A lever at a robot's elbow turns on two tapered roller bearings, 80 by 110 by 20 mm, whose outer rings rest on both sides of a shoulder in its hub, 14 mm wide with a 102 mm bore. This ring keeps the inner rings apart and so sets the bearings' preload, under 40 kN from the shaft's nut; each cage may stand 4 mm into the gap, and clears a shoulder of at most 86 mm diameter there. Lever, bearings and ring are put together first, and the 80 mm shaft is pushed through them afterwards; 300 rings a year.

Its width does the work: 14 mm nominal, with both faces turned parallel, since a few hundredths change the preload. It can be faced to the measured bearings.

The ends are 86 mm across on an 80.04 bore, as far as the collar. That is the most that clears the cages: ends of 91 mm would be 5 mm too wide and foul them. Between their 0.5 mm chamfers the faces reach from 81.04 to 85 mm, and the nut's force presses them with 40,000 / 516 = 77 MPa, still light for C45.

A plain ring would drop to the bottom of the hub before the shaft comes and block its way. So the middle has a collar of 101.4 mm, which rests in the 102 bore and keeps the ring within 0.3 mm of centre. The collar is only 6 mm wide. That leaves 4 mm at each end for the cages.

Parting it from tube wastes little, and everything is turned.

CAD program (CadQuery, mm):

```python
"""Bell spacer."""

import cadquery as cq

PLAY = 0.04  # off the diameter of a spigot or sliding seat
ELBOW_PIVOT = dict(bearing=(80, 110, 20), nose=86)
CAGE_ROOM = 4  # behind a cup's back
SPACER_PLAY = 0.6  # off the collar's diameter: the hub's bore keeps the ring within half of this of the middle until the shaft comes
BELL_HUB = dict(shoulder=14, bore=102)  # its bearings stand back to back on the shoulder


def bell_spacer(size=0.5):
    """Its collar lies in the hub's shoulder, between the bearings' cages, and its ends reach in under them."""
    bore, d = ELBOW_PIVOT["bearing"][0] + PLAY, ELBOW_PIVOT["nose"]
    collar, length = BELL_HUB["bore"] - SPACER_PLAY, BELL_HUB["shoulder"]
    near, far = CAGE_ROOM, length - CAGE_ROOM
    return (
        cq.Workplane("XY")
        .circle(d / 2)
        .extrude(length)
        .union(cq.Workplane("XY", origin=(0, 0, near)).circle(collar / 2).extrude(far - near))
        .faces(">Z")
        .workplane()
        .hole(bore)
        .faces("<Z or >Z")
        .edges()
        .chamfer(size)
        .edges(cq.selectors.RadiusNthSelector(-1))
        .chamfer(size)
    )


result = bell_spacer()
```
